- Two per robot, 1,600 a year: each joins a strain wave reducer and its motor to the cheek of an aluminium turret.
- Datum: the cheek's outer face.
- Cheek: bore 136, 13 deep, then 120. In the smaller bore sits a bearing's outer ring, 120 outside, which must be clamped; its shim's face lies 23.5 in.
- Cheek fastening: six M6 threads and two 6 mm dowels on a 155 circle. Threads at 50, 90, 130, 230, 270 and 310 degrees, dowels at 20 and 200, anticlockwise from the robot's rear as seen from the motor.
- Reducer's iron ring: 135 outside, 17 wide, twelve M6 on a 120 circle, inner face 9 out. It must be centred within 0.01.
- Reducer's cup: 101 diameter, turning, reaches 20 in.
- Motor flange: 168 diameter, face 17 out.
- Torque: 640 N m at peak, 1,120 in an emergency. Grease inside must be renewable and stay in.

This is a thick ring with seats on both ends. It is cast iron, sand-cast round a core and turned in two chuckings. Iron expands like the reducer's ring, so the 0.01 mm of play stays when the joint warms up. Pilot and ring seat are ground in line.

The ring's seat is only 8 deep. The other 9 mm of the ring stand out and centre the motor. The nose, 119 across, reaches in to the bearing's shim. The flange stands 0.05 off the cheek when the nose touches, so the screws clamp the bearing. An O-ring in a groove round the 136 pilot keeps the grease in at the cheek, liquid gasket does so under the motor's flange, and a drilled way from the rim takes a nipple.

The bore of 104 clears the turning cup by 1.5 all round. The screws press through the nose on the shim, at a mean radius of 57. So six M6 at about 15 kN surely hold only 6 x 15 x 0.15 x 57 = 770 N m by friction. That covers the peak; in an emergency stop the two dowels take the other 350 N m, 2.3 kN each.

CAD program (CadQuery, mm):

```python
"""Reducer housing."""

import math
import cadquery as cq

SLIP, CENTRING = 0.03, 0.01  # play of a pin or sleeve, and of each seat that centres a strain wave set: five of them leave it 0.025 off at most
SHIM = 0.5
NIP = 0.05  # a crossed roller bearing's clamp stands off its seat by this when it touches the ring
GREASE_WAY, GREASE_THREAD = 4, 8  # bore, and depth of the M6 for a nipple or plug
PITCHES = {6: 1}
CLEARANCE = {6: 6.6}
MAIN_OD, MAIN_PCD, MAIN_COUNT = 135, 120, 12
SHOULDER_BEARING = (80, 120, 16)
CHEEK_OUT = 125
CHEEK_BORE = 136
SEAT_Y = 134
MOTOR_FACE = 8
FLANGE_D, MOTOR_PCD, MOTOR_BOLTS = 168, 155, (50, 90, 130, 230, 270, 310)
HOUSING_DOWELS = (20, 200)
LOBE_Y, SPACER_L = 75, 10  # LOBE_Y, CHEEK_OUT and SEAT_Y count from the robot's middle; the bearing begins SPACER_L outside LOBE_Y


def polar(radius, angle):
    return radius * math.cos(math.radians(angle)), radius * math.sin(math.radians(angle))


def turned(*points):
    """Revolves (diameter, z) corners about Z; a third number chamfers that corner."""
    corner = [cq.Vector(p[0] / 2, p[1]) for p in points]
    profile = []
    for k, p in enumerate(points):
        if len(p) > 2:
            for n in (k - 1, (k + 1) % len(points)):
                profile.append(corner[k] + (corner[n] - corner[k]).normalized() * p[2])
        else:
            profile.append(corner[k])
    return cq.Workplane("XZ").polyline([(v.x, v.y) for v in profile]).close().revolve(360, (0, 0, 0), (0, 1, 0))


SHOULDER_CLAMP_Y = LOBE_Y + SPACER_L + SHOULDER_BEARING[2] + SHIM
ORING_Z = CHEEK_OUT - 6 - SEAT_Y
REDUCER_NIPPLE = (FLANGE_D / 2 + 1, 0, -4)


def make_reducer_housing():
    """Seats the circular spline, the reducer's iron ring, and clamps the shoulder bearing's outer ring in the cheek.
    z = 0 is the spline's seat, 9 outside the cheek's outer face; z points to the motor."""
    face, end, pilot, spline = CHEEK_OUT + NIP - SEAT_Y, SHOULDER_CLAMP_Y - SEAT_Y, CHEEK_BORE - CENTRING, MAIN_OD + CENTRING
    body = turned(
        (104, end, 0.5), (119, end, 0.5), (119, face - 12), (pilot, face - 12, 1),
        (pilot, ORING_Z - 1.7), (132, ORING_Z - 1.7), (132, ORING_Z + 1.7), (pilot, ORING_Z + 1.7),
        (pilot, face), (FLANGE_D + 2, face, 0.5), (FLANGE_D + 2, MOTOR_FACE, 1),
        (spline, MOTOR_FACE, 0.5), (spline, 0), (104, 0, 0.5),
    )

    # spline screws: M6 threads and their tapping drill
    body = (
        body.copyWorkplane(cq.Workplane("XY"))
        .polarArray(MAIN_PCD / 2, 15, 360, MAIN_COUNT)
        .hole(6, 15)
        .polarArray(MAIN_PCD / 2, 15, 360, MAIN_COUNT)
        .hole(6 - PITCHES[6], 15 + 2 * PITCHES[6])
    )

    # the thread for a nipple or plug, and the way from it to the grease room
    nipple = cq.Workplane("YZ", origin=REDUCER_NIPPLE)
    for d, depth in (
        (6, GREASE_THREAD),
        (6 - PITCHES[6], GREASE_THREAD + 2 * PITCHES[6]),
        (GREASE_WAY, 34),
    ):
        body = body.cut(nipple.workplane(offset=-depth).circle(d / 2).extrude(depth + 1))

    # motor screws and dowels
    return (
        body.copyWorkplane(cq.Workplane("XY", origin=(0, 0, MOTOR_FACE)))
        .pushPoints([polar(MOTOR_PCD / 2, a) for a in MOTOR_BOLTS])
        .hole(CLEARANCE[6])
        .pushPoints([polar(MOTOR_PCD / 2, a) for a in HOUSING_DOWELS])
        .hole(6 + SLIP)
    )


result = make_reducer_housing()
```
